This cover closes the front of a driverless cart behind its safety scanner. Take x from the centre line, y back from the front face of the nose post and z from the floor. The post is 190 wide, with M8 threads at x ±43, z 207 and x ±73, z 88 that also hold the scanner's bracket. From x ±85, y 0, two rails run back at 45°, with M6 threads 48 and 345 mm along them at z 84. The deck's underside is at z 335 and the body is 720 wide. The scanner's axis is at y −71, and at z 100, where it scans, it must see at least 30° behind square on both sides. Two 50 mm lamps for 22 mm holes sit at x ±322, y 56 and shine down and outward. Leads pass through a 30 mm grommet at x 215, z 274. On each side a 38 × 13 mm label plate sits 32 mm ahead of the lamp, held by two 3 mm blind rivets 26 mm apart. The skirt below the cover reaches up to z 72. Make 40 a year.

The scanner needs the nose cut away low down, while the deck needs it full width on top. One sheet does both. An upright wall 715 mm wide at the top narrows to 190 at the foot, and on each side a triangular facet leans back from its sloping edge to the 45° rail. At the height where the scanner looks out, the upright wall is only 190 mm wide, so the view stays open some 35° behind square.

The facets face 38° off straight down, forward and outward, so a lamp screwed flat into one already points the right way.

Below each facet a 27 mm upright strip takes the rail's screws. That makes four bends in 3 mm DC01 steel, laser-cut, bent and powder coated, with no welds. The facets' front tips are cut back so that neighbouring bends don't run into each other. The top edge stops 1 mm under the deck.

CAD program (CadQuery, mm):

```python
"""Nose panel. An upright wall, and each side a leaning triangle with a strip under it along the V of the nose.

Here the nose post's front face is at y = 312, not 0 as in the brief; x and z are the same.
"""

import math
import cadquery as cq

SIDES = (-1, 1)
RIGHT = (1, 0, 0)
FORE = (0, -1, 0)
CLEAR = {3: 3.4, 4: 4.5, 5: 5.5, 6: 6.6, 8: 9, 10: 11, 12: 13.5}  # ISO 273 medium
PLATE = 20
DECK_TOP = 355
DECK_Z = DECK_TOP - PLATE
HALF = 360
NOSE_Y = 312
POST_HALF = 95
NOSE_T = 3
V_ROOT, V_LOW, V_KNEE, V_BROW = 85, 73, 100, 250
V_HALF = HALF - 2.5
V_END = NOSE_Y + V_HALF - V_ROOT
PANEL_HOLE = 22.3  # IEC 60947-5-1
NOSE_GROMMET = (215, 274)
LABEL = (38, 13)
LABEL_T = 1
LABEL_RIM = 6
BLIND_RIVET_HOLE = 3.1
MOUNT_T = 10
GUARD_T = 5
LAMP_X = 322
LAMP_Y = 368


def seat(x, y, z, way):
    """The face on which a screw bears; way points to its head."""
    return cq.Location(cq.Plane(cq.Vector(x, y, z), cq.Vector(RIGHT), cq.Vector(way)))


def mirrored(half):
    """A whole outline from its right half."""
    return [*half, *[(-p[0], *p[1:]) for p in reversed(half)]]


def holes(body, seats, d, depth):
    """Plain holes, to depth under each seat."""
    tool = cq.Workplane("XY").circle(d / 2).extrude(-depth).val()
    for s in seats:
        body = body.cut(cq.Workplane(obj=tool.moved(s)))
    return body


def folded(facets, t, toward, r=None):
    """A sheet-metal body. Facets are flat polygons on one face of the sheet, and the metal lies on the side of the first that toward names.
    Each facet is bent, at inner radius r, from the first one before it that shares an edge; other shared edges stay open seams."""
    r = r or t
    rings = [[cq.Vector(p) for p in facet] for facet in facets]
    rims = lambda ring: list(zip(ring, ring[1:] + ring[:1]))
    normal = lambda ring: sum((p.cross(q) for p, q in rims(ring)), cq.Vector()).normalized()
    same = lambda p, q: (p - q).Length < 1e-3
    shared = lambda a, b: [(i, j) for i, (p, q) in enumerate(rims(a)) for j, (u, v) in enumerate(rims(b)) if same(p, v) and same(q, u)]
    polygon = lambda points: cq.Face.makeFromWires(cq.Wire.makePolygon(points, close=True))
    if normal(rings[0]).dot(cq.Vector(toward)) < 0:
        rings[0].reverse()
    bends, inset = [], [[0.0] * len(ring) for ring in rings]
    for b, ring in enumerate(rings[1:], 1):
        parent = next(a for a in range(b) if shared(rings[a], ring) or shared(rings[a], ring[::-1]))
        if not shared(rings[parent], ring):
            ring.reverse()
        for a in range(b):
            for i, j in shared(rings[a], ring):
                p, q = rims(rings[a])[i]
                axis = normal(rings[a]).cross(normal(ring)).normalized()
                angle = normal(rings[a]).getAngle(normal(ring))
                outside, lean = axis.dot(q - p) > 0, math.tan(angle / 2)  # outside: the metal lies on the outer side of this corner
                inset[a][i] = inset[b][j] = 0.25 + (0 if outside else t * lean)
                if a == parent:
                    inset[a][i] = inset[b][j] = (r if outside else r + t) * lean
                    bends.append((a, i, b, j, axis, math.degrees(angle), -r if outside else r + t))
    trimmed = []
    for ring, insets in zip(rings, inset):
        n = normal(ring)
        lines = [(p + n.cross((q - p).normalized()) * d, (q - p).normalized()) for (p, q), d in zip(rims(ring), insets)]
        corners = [p + u * ((q - p).cross(v).dot(n) / u.cross(v).dot(n)) for (p, u), (q, v) in zip(lines[-1:] + lines, lines)]
        trimmed.append([list(pair) for pair in rims(corners)])
    bent = {(a, i) for a, i, *_ in bends} | {(b, j) for _, _, b, j, *_ in bends}
    solids = []
    for a, i, b, j, axis, angle, radius in bends:
        way = (trimmed[a][i][1] - trimmed[a][i][0]).normalized()
        relief = lambda f, k: 0.6 * t * ((f, k % len(rings[f])) in bent)
        low = max(trimmed[a][i][0].dot(way) + relief(a, i - 1), trimmed[b][j][1].dot(way) + relief(b, j + 1))
        high = min(trimmed[a][i][1].dot(way) - relief(a, i + 1), trimmed[b][j][0].dot(way) - relief(b, j - 1))
        for f, k, ends in ((a, i, (low, high)), (b, j, (high, low))):
            trimmed[f][k] = [p + way * (s - p.dot(way)) for p, s in zip(trimmed[f][k], ends)]
        (p, q), n = trimmed[a][i], normal(rings[a])
        centre = p + n * radius
        solids.append(cq.Solid.revolve(polygon([p, q, q + n * t, p + n * t]), angle, centre, centre + axis))
    for f, (ring, pairs) in enumerate(zip(rings, trimmed)):
        points = []
        for k, (start, _) in enumerate(pairs):
            after_bend = (f, (k - 1) % len(pairs)) in bent
            points += [pairs[k - 1][1]] * after_bend + [start] * ((f, k) in bent or not after_bend)
        solids.append(cq.Solid.extrudeLinear(polygon(points), normal(ring) * t))
    return cq.Workplane(obj=solids[-1].fuse(*solids[:-1], tol=1e-4).clean().Solids()[0])


def flange(p, q, reach):
    """The facet that runs on from the edge p q by the vector reach."""
    return [p, q, cq.Vector(q) + cq.Vector(reach), cq.Vector(p) + cq.Vector(reach)]


V_LINES = [cq.Location(cq.Vector(s * V_ROOT, NOSE_Y, 0), cq.Vector(0, 0, 1), 90 - s * 45) for s in SIDES]
RAIL_HOLES, RAIL_ROW = (48, 345), 84
NOSE_SEATS = [line * seat(u, -s * NOSE_T, RAIL_ROW, (0, -s, 0)) for s, line in zip(SIDES, V_LINES) for u in RAIL_HOLES]
LAMP_Z = V_KNEE + (LAMP_X - V_ROOT - LAMP_Y + NOSE_Y) * (V_BROW - V_KNEE) / (V_HALF - V_ROOT)
LAMPS = [cq.Location(cq.Plane(cq.Vector(s * LAMP_X, LAMP_Y, LAMP_Z),
                              cq.Vector(V_HALF - V_ROOT, 0, s * (V_BROW - V_KNEE)),
                              cq.Vector(s * (V_BROW - V_KNEE), V_KNEE - V_BROW, V_ROOT - V_HALF)))
         * cq.Location(cq.Vector(0, 0, NOSE_T)) for s in SIDES]
LAMP_LABELS = [cq.Location(cq.Vector(0, -1, (V_BROW - V_KNEE) / (V_HALF - V_ROOT)) * 32) * p for p in LAMPS]
LABEL_RIVETS = [p * cq.Location(cq.Vector(s * (LABEL[0] / 2 - LABEL_RIM), 0, LABEL_T)) for p in LAMP_LABELS for s in SIDES]
MOUNT_Y = NOSE_Y - NOSE_T - MOUNT_T
GUARD_SEATS = [seat(s * 43, MOUNT_Y - GUARD_T, 207, FORE) for s in SIDES]
MOUNT_SEATS = [seat(s * 73, MOUNT_Y, 88, FORE) for s in SIDES]

cut = 0.06  # the triangles' tips are cut back to part the two bends
run, rise = cut * (V_HALF - V_ROOT), cut * (V_BROW - V_KNEE)
wall = mirrored([(POST_HALF, NOSE_Y, V_LOW), (POST_HALF, NOSE_Y, V_KNEE + rise + 6), (V_ROOT + run + 10, NOSE_Y, V_KNEE + rise + 10 * rise / run),
                 (V_HALF, NOSE_Y, V_BROW), (V_HALF, NOSE_Y, DECK_Z - 1)])
facets = [wall]
for s in SIDES:
    inner, outer = (s * (V_ROOT + run), NOSE_Y + run, V_KNEE), (s * V_HALF, V_END, V_KNEE)
    facets += [[(s * wall[2][0], *wall[2][1:]), (s * V_HALF, NOSE_Y, V_BROW), outer, inner], flange(inner, outer, (0, 0, V_LOW - V_KNEE))]

panel = folded(facets, NOSE_T, FORE)
panel = holes(panel, [*GUARD_SEATS, *MOUNT_SEATS], CLEAR[8], PLATE)
panel = holes(panel, NOSE_SEATS, CLEAR[6], NOSE_T)
panel = holes(panel, LAMPS, PANEL_HOLE, NOSE_T)
panel = holes(panel, LABEL_RIVETS, BLIND_RIVET_HOLE, LABEL_T + NOSE_T)
panel = holes(panel, [seat(NOSE_GROMMET[0], NOSE_Y - NOSE_T, NOSE_GROMMET[1], FORE)], 30, NOSE_T)

result = panel
```
